We need the piece that joins a customer's air hose to the aluminium handle of an air tool. The hose nipple has a male G1/4 thread and is often overtightened.

Measure from the outer face of a 1.52 mm steel exhaust plate on the handle's foot. The plate has a 17.5 mm hole, and your piece must clamp it. Behind it the handle has a 17.5 mm bore down to 11 mm, then an M14 × 1 thread down to 26.5 mm, with only about 3.3 mm of aluminium round it. A 7 mm supply drilling leads on from there.

Air is at 6.2 bar. The piece is tightened to 25 N m with a spanner and must not turn when the hose is changed. It works outdoors in the wet. Quantity: 10,000 a year.

The danger is a tight nipple splitting thin aluminium, so the G1/4 port must end before the M14 thread begins. I put it in a plain collar of 17.2 mm, 10.5 mm long. The collar has 0.3 mm of play in the handle and 2 mm of steel round the port, so it takes the nipple's spreading force itself.

A 19 mm hexagon, 10 mm long, clamps the plate and gives the port the rest of its depth. Behind the collar come a 2 mm thread relief and the M14 × 1 thread, with a 7 mm bore to match the supply drilling. At 25 N m the pull is about 25 / (0.2 × 0.014) = 8.9 kN. Over the relief's 84 mm² that is 106 MPa.

It is turned from hexagon bar in free-cutting steel 11SMnPb30, so the spanner flats need no milling. It is blackened and oiled against rust; the black layer alone stops little in the wet, so the hexagon wants fresh oil after wet work. The M14 thread is wiped free of oil and goes in with anaerobic thread sealant, which also resists turning. That is not enough against an overtightened nipple, which can take more than 25 N m to loosen. So the tool's instructions must say to hold the hexagon with a 19 mm spanner whenever the hose is changed.

The model, in OpenSCAD:

```openscad
// Inlet bushing. X = 0 under the hexagon, which clamps the exhaust plate. The port ends inside the collar, short of the outer thread.

$fn = 96;

EPS = 0.01;  // overlap of joined and cut faces
EDGE = 0.5;
HEX_AF = 19;
HEX_L = 10;
PIPE_D = 13.16;
PIPE_L = 16;
PIPE_DRILL = 11.8;
PIPE_DRILL_L = 18;
// a plain collar walls the port, and is piloted in the handle
COLLAR_BORE = 17.5;
COLLAR_L = 10.5;
// tightened to 25 N m
INLET_D = 14;
INLET_P = 1;
INLET_L = 25;
INLET_BORE = 7;
RELIEF_W = 2;
HEX_CHAMFER = [[-HEX_L, HEX_AF - 0.4], [1.2 - HEX_L, HEX_AF + 3.8]];
COLLAR_D = COLLAR_BORE - 0.3;

INLET_CORE = INLET_D - 1.5 * INLET_P;
INLET_OUTLINE = [
    [-EPS, COLLAR_D],
    [COLLAR_L - EDGE, COLLAR_D],
    [COLLAR_L, COLLAR_D - 2 * EDGE],
    [COLLAR_L, INLET_CORE],
    [COLLAR_L + RELIEF_W, INLET_CORE],
    [COLLAR_L + RELIEF_W, INLET_D],
    [INLET_L - 0.75 * INLET_P, INLET_D],
    [INLET_L, INLET_CORE],
];

// The 140 degree drill point runs into the inlet bore
POINT_L = (PIPE_DRILL - INLET_BORE) / 2 / tan(140 / 2);
BORE_OUTLINE = [
    [-HEX_L - EPS, PIPE_D],
    [PIPE_L - HEX_L, PIPE_D],
    [PIPE_L - HEX_L, PIPE_DRILL],
    [PIPE_DRILL_L - HEX_L, PIPE_DRILL],
    [PIPE_DRILL_L - HEX_L + POINT_L, INLET_BORE],
    [INLET_L + EPS, INLET_BORE],
];

// Closes an outline of [x, diameter] along the axis.
function solid(outline) =
    concat([[outline[0][0], 0]], outline, [[outline[len(outline) - 1][0], 0]]);

// Revolves a closed outline of [x, diameter] about X.
module turn(outline) {
    rotate([90, 0, 90])
        rotate_extrude()
            polygon([for (p = outline) [p[1] / 2, p[0]]]);
}

module inlet() {
    difference() {
        union() {
            intersection() {
                translate([-HEX_L, 0, 0])
                    rotate([90, 0, 90])
                        cylinder(h = HEX_L, d = HEX_AF / cos(30), $fn = 6);
                turn(solid(concat(HEX_CHAMFER, [[EPS, HEX_CHAMFER[1][1]]])));
            }
            turn(solid(INLET_OUTLINE));
        }
        turn(solid(BORE_OUTLINE));
    }
}

inlet();
```
